What is left of an abrasive waterjet reaches the bottom of our cutting tank and would in time go through its 6 mm stainless floor. We want a replaceable shield there, under water, three to a machine.

Four upright plates, 8 mm thick and 1,530 mm apart, divide the floor into three equal bays. The jet works over the whole width of a bay, from 215 to 2,435 mm behind the front wall. With the table out, the shield goes in from above, through an opening that runs from 50 to 2,485 mm behind the front wall. A crane is at hand. The shield must come out again after years under garnet. We need 60 a year and treat them as consumables.

This piece exists to be worn away, so it is plain S235 plate, laser-cut, given two welded lugs and then galvanised to slow rust beside stainless steel.

The bay is 1,522 mm clear. At 1,520 the plate would leave 1 mm on each side and little floor bare. That is too tight: the upright plates are welded in and can stand 3 mm out over such a width, and garnet packs the gap. So the shield is 1,510 wide, which leaves 6 mm on each side. The strips of floor that this bares are to be looked at whenever a shield is changed. Its length of 2,400 passes the 2,435 mm opening with 35 to spare and still covers the 2,220 mm that the jet reaches.

At 8 mm it weighs 1.51 x 2.4 x 0.008 x 7,850 = 228 kg. It lies by its own weight and needs the crane. Slots for the slings would not do: the plate lies flat on the floor, where no sling or hook gets under it, so it could not be lifted out. It has two upright lugs of S235 instead, each 80 mm long, 60 high and 12 thick, with a 25 mm hole for a shackle, welded on all round before galvanising. They stand along the plate's length, so the pull does not fold them over as the front edge comes up first. Two slings on one hook also draw them toward each other: at 30 degrees from upright by 228 x 9.81 / 2 x tan 30° = 646 N each, 30 mm above the plate, which bends a foot of 80 x 12 mm with only 10 N/mm2. Their middles lie 60 mm from the front edge, which leaves room for the bead and keeps the lugs 40 mm ahead of the jet's field. Corners are rounded to 20 mm. How long 8 mm lasts is to be tested.

The model, in FreeCAD:

```python
"""Wear plate. The origin is the middle of its underside, 1275 behind the front wall; y points to the rear, z up."""

import FreeCAD as App
import Part
from FreeCAD import Vector

WEAR_PLATE = (1510, 2400, 8)
WEAR_LUG, LUG_HOLE, LUG_IN = (12, 80, 60), 25, 60  # thick, long, high; for a shackle; from the front edge to its middle

plate = Part.makeBox(*WEAR_PLATE, Vector(-WEAR_PLATE[0] / 2, -WEAR_PLATE[1] / 2, 0))
corners = [e for e in plate.Edges if abs(e.Length - WEAR_PLATE[2]) < 1e-6]
plate = plate.makeFillet(20, corners)

lugs = []
for s in (-1, 1):  # welded on, ahead of the jet's field
    x = s * WEAR_PLATE[0] / 4 - WEAR_LUG[0] / 2
    y = LUG_IN - WEAR_PLATE[1] / 2
    lug = Part.makeBox(*WEAR_LUG, Vector(x, y - WEAR_LUG[1] / 2, WEAR_PLATE[2]))
    hole = Part.makeCylinder(LUG_HOLE / 2, WEAR_LUG[0], Vector(x, y, WEAR_PLATE[2] + WEAR_LUG[2] / 2), Vector(1, 0, 0))
    lugs.append(lug.cut(hole))

result = plate.multiFuse(lugs).removeSplitter()
Part.show(result)
```
